Design the lid of a benchtop furnace's cabinet, 420 mm wide. It also hides the bar over the door opening. In mm: x from centre, y back from the front frame's face, z above the bench.

- Side covers: rims at z 553.5, screws at x ±197, y 60, 240, 420
- Front frame: bar from z 517 to 551.5; the posts, outside x ±188, stay uncovered
- The bar takes at least one screw
- Shut door: the back of its rim is at y -4; the rim is open within x ±189, up to z 538
- Rear cover: at y 478.5, screws at x ±100, z 541
- Side covers' rear rims reach in to x ±186
- A casing at 160 °C lies 50 mm below, with fan air between that leaves at the rear
- Outside at most 65 °C
- Wiped with 70% ethanol
- The cabinet holds 230 V mains; the lid has no earth lead and is earthed through its screws, on bare seats
- 400 a year

One sheet of 1.5 mm DC01, laser-cut, bent and powder coated, closes the top and forms the visible lintel.

The front lip is 38 mm deep and ends at z = 517 mm, level with the bar's lower edge. It is 375 mm wide, so it leaves the posts uncovered. The rear lip is 24 mm deep and takes the rear cover's two upper screws. At 370 mm wide it has 1 mm of play to each side cover's rim.

Six screws go down into the side covers. A seventh holds the lip to the frame's bar. Between lip and door rim there are only 2.5 mm, and the screw's head is 2.9 mm high, so it would hold the door off. I put it at x = -182, z = 531 mm, where the head stands inside the rim's opening.

The lid's earth runs through these seven screws, and powder under their heads could break it. Their seats are masked 8 mm across before coating. The 6.6 mm heads can shift 0.25 mm to any side in their holes and still bear on bare steel alone, clear of the powder's edge. Wiping would rust the narrow ring left bare round each head, so it is sealed with epoxy lacquer once the screws are tight.

The top has no vents. Warm air has to leave at the rear, and wiping fluid finds no slot to run into. The surface temperature is to be tested.

CAD program (build123d, mm):

```python
"""Top cover."""

from build123d import *

FRONT = (0, -1, 0)
BACK = (0, 1, 0)
DOWN = (0, 0, -1)
UP = (0, 0, 1)
ON, UNDER = (Align.CENTER, Align.CENTER, Align.MIN), (Align.CENTER, Align.CENTER, Align.MAX)
CUT, BOTH = Mode.SUBTRACT, (-1, 1)


def at(x, y, z, way):
    return Location(Plane((x, y, z), z_dir=way))


T, R = 1.5, 1.5  # thickness, inner bend radius
BEND, SEAM = T + R, 0.2
CLEAR, PILOT = 4, 2.8  # holes for tapping screws of 3.5
HALF = 210
TOP = 555
DEPTH = 480
POST = 188
LINTEL = 517
RIM = 24
SEAM_X = 197  # line of the cabinet's screws
TOP_SCREWS = [at(s * SEAM_X, y, TOP, UP) for s in BOTH for y in (60, 240, 420)] + [at(-182, -T, 531, FRONT)]
COVER_SCREWS = [at(s * x, DEPTH, z, BACK) for s in BOTH for x, z in ((SEAM_X, 185), (SEAM_X, 355), (SEAM_X, 525), (100, 541))]


def block(a, b, mode=Mode.ADD):
    """A box between two corners."""
    with Locations((Vector(a) + Vector(b)) / 2):
        Box(*(abs(p - q) for p, q in zip(a, b)), mode=mode)


def holes(places, d, depth=12):
    with Locations(*places):
        Cylinder(d / 2, depth, align=UNDER, mode=CUT)


def flange(edge, width, flat, angle=90, ears=(0, 0)):
    """Bends a flange up from `edge` (on the outer face: x along it, y outward) and returns its far edge."""
    axis = edge * Pos(Z=BEND)
    revolve(Face.make_rect(width, T, Plane(edge * Pos(Z=T / 2) * Rot(X=90))), axis.x_axis, angle)
    root = axis * Rot(X=angle) * Pos(Z=-BEND)
    with Locations(root * Pos((ears[1] - ears[0]) / 2, flat / 2)):
        Box(width + sum(ears), flat, T, align=ON)
    return root * Pos(Y=flat)


def pan(a, b, inward, legs):
    """A sheet whose outer face lies between two corners, with flanges {edge: height}; later ones cover the ends of earlier ones."""
    inward, middle, size = Vector(inward), (Vector(a) + Vector(b)) / 2, Vector(b) - Vector(a)
    for way in legs:
        middle, size = middle - Vector(way) * BEND / 2, size - Vector([abs(v) for v in way]) * BEND
    block(middle - size / 2, middle + size / 2 + inward * T)
    ends = {}
    for way, height in legs.items():
        along = Vector(way).cross(inward)
        ears = [BEND if side in ends else R - SEAM if side in legs else 0 for side in (tuple(-along), tuple(along))]
        edge = Location(Plane(middle + Vector(way) * abs(size.dot(Vector(way))) / 2, along, inward))
        ends[way] = flange(edge, abs(size.dot(along)), height - BEND, ears=ears)
    return ends


with BuildPart() as cover:
    pan((-HALF, -T, TOP), (HALF, DEPTH - T, TOP), DOWN, {FRONT: TOP - LINTEL, BACK: RIM})
    for s in BOTH:  # the lips lie between the posts and between the sides
        block((s * (POST - 0.5), -T, LINTEL), (s * HALF, R, TOP), CUT)
        block((s * (HALF - RIM - 1), DEPTH - T - BEND, LINTEL), (s * HALF, DEPTH, TOP), CUT)
    holes(TOP_SCREWS, CLEAR)
    holes(COVER_SCREWS, PILOT)

result = cover.part
```
